Dust and the odd drip must stay out of the elbow box of a robot arm, which holds a motor, a belt and plugs. The box's mouth is 122 × 116 mm in a milled rim 134 × 130 mm outside. A moulded cover, 133 × 128 mm with 11 mm corners and a wall 2.5 mm thick, closes it. Four M4 screws stand at ±59 and ±56 mm from the middle, in round bosses 14 mm across that fill the corners of the mouth. At each screw the cover has a foot, 6.8 mm in diameter, which stands on the casting and keeps the rest of the cover exactly 1 mm off. Seal that gap. The cover comes off for service and goes back on, so the seal should come away in one piece. 1,500 per year.

The feet fix the gap at 1 mm whatever the screws do, so the seal needs to be soft and not strong. I use closed-cell foam 1.5 mm thick, squeezed by a third, and cut it in one piece on a steel-rule die.

Its outline follows the cover. The band is 5.5 mm wide, which takes it from the cover's edge to the side of the mouth without hanging into the box. Between the corners the cover's wall squeezes only the outer 2.5 mm of it; the rest keeps the strip from twisting when it is handled.

At the corners the band widens into round lugs that lie on the screw bosses. Each has a 6.8 mm hole, so the foot passes through and meets bare metal. With a hole for the screw alone, the foot would trap foam and the cover would stand too high. The same four feet keep the gasket in place while the cover is fitted.

CAD program (CadQuery, mm):

```python
"""Elbow gasket, flat on z = 0. Its middle is at x = 0, y = 105."""

import cadquery as cq

CLEAR = {3: 3.4, 4: 4.5, 5: 5.5, 6: 6.6, 12: 13.5}
GASKET = 1.5
COVER_FOOT = {3: 5.6, 4: 6.8}  # passes the gasket and stands on the casting
JOINT_FACE = -67  # one side of the elbow box; the other is at 67
ELBOW_UNDER = 40
ELBOW_TOP = 170
ELBOW_SCREWS = [(x, z) for x in (-59, 59) for z in (49, 161)]


def outline(width, height, r):
    """A rounded rectangle about the gasket's middle, as thick as the gasket."""
    return (
        cq.Workplane("XY", origin=(0, (ELBOW_UNDER + ELBOW_TOP) / 2, 0))
        .rect(width, height)
        .extrude(GASKET)
        .edges("|Z")
        .fillet(r)
    )


width = 2 * (-JOINT_FACE - 0.5)
height = ELBOW_TOP - ELBOW_UNDER - 2
corner = 11
band = 5.5
screws = ELBOW_SCREWS
screw = 4
hole = COVER_FOOT

pads = cq.Workplane("XY").pushPoints(screws).circle(CLEAR[screw] / 2 + 3.3).extrude(GASKET)
holes = cq.Workplane("XY").pushPoints(screws).circle(hole[screw] / 2).extrude(GASKET)

seal = (
    outline(width, height, corner)
    .cut(outline(width - 2 * band, height - 2 * band, corner - band))
    .union(pads)
    .cut(holes)
)

result = seal
```
